The bumper of an ice resurfacer stands on two 60 mm square steel struts, and this part joins the rear end of each strut to a flat frame plate, 144 mm wide, so that the whole bumper can be unbolted from the front. The frame plate has four tapped M12 holes, 52 mm to either side of the strut's axis and 42 mm above and below it. When one corner of the bumper catches a low obstacle under full drive, the far strut pulls with 6.5 kN; the place is wet, and 80 are needed a year.

The pull decides the thickness, since a push goes straight through into the frame. Half of 6.5 kN goes to each pair of bolts, whose line lies 22 mm outside the strut's face: 3.25 kN x 22 mm = 72 N m. A plate 120 mm high and 10 thick has 2 cm³ there, so it sees 36 MPa. That leaves room for the shock of a real knock.

The plate is 144 x 120 mm, as wide as the frame plate behind it, with corners rounded by 8 mm. It is laser-cut from S235 and welded to the strut's end.

The bolt holes are 13.5 mm for M12 and take up small errors between the two welded struts. All four lie outside the strut's corners, so a socket fits over the heads.

CAD program (FreeCAD, mm):

```python
"""Bumper flange."""

import FreeCAD as App
import Part
from FreeCAD import Vector

CLEAR = {3: 3.4, 4: 4.5, 5: 5.5, 6: 6.6, 8: 9, 10: 11, 12: 13.5, 16: 17.5}  # ISO 273, medium


def grid(xs, ys):
    return [(x, y) for x in xs for y in ys]


BUMPER_BOLTS = grid((52, -52), (42, -42))
t = 10
r = 8

plate = Part.makeBox(144, 120, t, Vector(-72, -60, 0))
corners = [
    e
    for e in plate.Edges
    if abs(e.Vertexes[0].Point.z - e.Vertexes[1].Point.z) > t / 2
]
plate = plate.makeFillet(r, corners)

holes = [
    Part.makeCylinder(CLEAR[12] / 2, t + 2, Vector(x, y, -1))
    for x, y in BUMPER_BOLTS
]

result = plate.cut(holes)
Part.show(result)
```
